Needed: 10,000 axles a year for a model coach on 45 mm gauge track, left out in the damp. All positions are in mm from the axle's middle.

- Two PA6 wheel hubs, 7.4 long with 3.2 bores, are pressed on. Their backs must end up 40.2 apart (40.0 to 40.5 allowed) and must not turn on the axle.
- Each end runs in a blind plastic bore of 2.5. The bores start 28.7 out and end 35.35 out. The axle's ends take the side thrust.
- Worst load on one end is 3.1 N.
- The treads are 44 across. Dry bearing drag should stay below 2 % of the weight, taking friction as 0.3.

Drag decides the ends. It is friction times journal over tread diameter, so 2.3 mm journals give 0.3 x 2.3/44 = 1.6 %; 3 mm would already reach 2 %. Strength is no issue: 3.1 N at the very tip, 7 mm out, makes 18 MPa.

The axle is turned from 5 mm bar in free-cutting steel and nickel plated against rust. The bar keeps its full diameter between the wheels, and its two shoulders, 40.2 apart, set the gauge without a jig. The seats are turned to 3.21 mm and then given a straight knurl, whose raised ridges bite into the hubs. They run 0.5 beyond the hub's front, with a small chamfer to start the press.

At 70 mm long the axle has 0.7 end play in the bores. Chamfered tips help it into them.

CAD program (CadQuery, mm):

```python
"""Axle. The wheel seats have a straight knurl that bites into the hubs; they are drawn plain"""

import cadquery as cq

PLAY = 0.2  # of the journal in its bore, on diameter
BACK_TO_BACK = 40.2
HUB_W = 7.4
AXLE_D, SEAT_D, BEARING_D, AXLE_L, TIGHT = 5, 3.2, 2.5, 70, 0.01  # the journals are oiled at assembly
SHOULDER_Y = BACK_TO_BACK / 2
COLLAR_Y = SHOULDER_Y + HUB_W + 0.5
JOURNAL_D = BEARING_D - PLAY


def axle_outline():
    """Radius and distance from the middle, for one half."""
    journal, seat, bar, end = JOURNAL_D / 2, (SEAT_D + TIGHT) / 2, AXLE_D / 2, AXLE_L / 2
    return [(journal - 0.3, end), (journal, end - 0.3), (journal, COLLAR_Y), (seat - 0.2, COLLAR_Y), (seat, COLLAR_Y - 0.5), (seat, SHOULDER_Y), (bar, SHOULDER_Y)]


half = axle_outline()
result = (
    cq.Workplane("XZ")
    .polyline([(0, AXLE_L / 2), *half, *[(r, -z) for r, z in reversed(half)], (0, -AXLE_L / 2)])
    .close()
    .revolve(360, (0, 0, 0), (0, 1, 0))
)
```
